- Lets air out of a brake cylinder, then seals it again.
- Datum: the caliper's back face; depths run into the body.
- Port: 1/4-28 UNF thread to 12 mm, 5.5 mm drilling to 14.5 mm, then a 118° drill point running into a 2 mm hole at 15.55 mm.
- Must shut against 10.3 MPa with a light turn of a small spanner.
- Must pass fluid freely within one turn, through the equivalent of a 1.5 mm bore.
- A 5 mm bleed hose is pushed on outside and must not slip off.
- Aluminium body, DOT 3 or 4 fluid, road salt.
- 30,000 a year.

The end is a 90° cone. The seat is a flatter 118°, so they meet only on the edge of the 2 mm hole. On that small circle, 10.3 MPa pushes back with just 32 N, and about 3 N m shuts it metal to metal.

Half a turn lifts the cone 0.45 mm. Fluid passes the edge, runs round the 4.8 mm stem, enters a 1.5 mm cross hole below the thread and leaves through a 2.5 mm bore.

The nipple has a 6 mm bead over a 4.8 mm neck, so a 5 mm hose stretches on and holds.

The screw is turned from free-cutting 11SMnPb30 hexagon bar, 6.35 mm across flats. That equals the thread diameter, so the bar gives both thread and spanner flats with little waste. A relief separates the thread from the hexagon. Zinc plating resists salt.

The part in FreeCAD (millimetres):

```python
"""Bleeder screw. z = 0 is the back face of the body; 3 N m shuts its 90 degree cone on the inner edge of the flatter seat."""

import FreeCAD as App
import Part
from FreeCAD import Vector
from math import cos, radians, sin, tan

BLEED_THREAD = 6.35
BLEED_DRILL = 5.5
BLEED_DRILLED = 14.5
BLEED_HOLE = 2
POINT = tan(radians(31))  # depth of a 118 degree drill point for each mm of radius
BLEED_AF, HEX_FROM, HEX_TO, NECK_D, NIPPLE_D, NIPPLE_TOP, NIPPLE_BORE = 6.35, 1, 4.2, 4.8, 6, 9.5, 2.5  # the nipple takes a 5 mm hose
TIP_D, STEM_D, THREAD_END, THREAD_TOP, RELIEF_D = 1.2, 4.8, -10.5, -1, 5.1
CROSS_D, CROSS_Z, NIPPLE_DRILLED = 1.5, -12.5, -13.3

SEAT_EDGE = -(BLEED_DRILLED + (BLEED_DRILL - BLEED_HOLE) / 2 * POINT)
SEAT_Z, TIP_Z = SEAT_EDGE + (STEM_D - BLEED_HOLE) / 2, SEAT_EDGE - (BLEED_HOLE - TIP_D) / 2
STEM = [(STEM_D / 2, SEAT_Z), (STEM_D / 2, THREAD_END), (BLEED_THREAD / 2, THREAD_END + 0.8), (BLEED_THREAD / 2, THREAD_TOP)]
NIPPLE = [(BLEED_AF / 2 + 0.7, HEX_TO - 0.5), (NIPPLE_D / 2, HEX_TO), (NECK_D / 2, HEX_TO), (NECK_D / 2, 5.8), (NIPPLE_D / 2, 6.6), (NIPPLE_D / 2, 7.4), (2.2, NIPPLE_TOP)]

relief = [(RELIEF_D / 2, THREAD_TOP), (RELIEF_D / 2, HEX_FROM), (NIPPLE[0][0], HEX_FROM)]
passage = [(0, NIPPLE_DRILLED - NIPPLE_BORE / 2 * POINT), (NIPPLE_BORE / 2, NIPPLE_DRILLED), (NIPPLE_BORE / 2, NIPPLE_TOP - 0.2), (NIPPLE_BORE / 2 + 0.2, NIPPLE_TOP)]

profile = [Vector(r, 0, z) for r, z in [(0, TIP_Z), (TIP_D / 2, TIP_Z), *STEM, *relief, *NIPPLE, *reversed(passage)]]
body = Part.Face(Part.makePolygon(profile + profile[:1])).revolve(Vector(0, 0, 0), Vector(0, 0, 1), 360)

# everything outside the hexagon, over the height of the head
hex_r = BLEED_AF / 2 / cos(radians(30))
hexagon = [Vector(hex_r * cos(radians(a)), hex_r * sin(radians(a)), HEX_FROM) for a in range(0, 360, 60)]
hex_prism = Part.Face(Part.makePolygon(hexagon + hexagon[:1])).extrude(Vector(0, 0, HEX_TO - HEX_FROM))
around_hex = Part.makeCylinder(BLEED_AF, HEX_TO - HEX_FROM, Vector(0, 0, HEX_FROM)).cut(hex_prism)

cross_hole = Part.makeCylinder(CROSS_D / 2, 2 * STEM_D, Vector(0, -STEM_D, CROSS_Z), Vector(0, 1, 0))

result = body.cut(around_hex).cut(cross_hole)
Part.show(result)
```
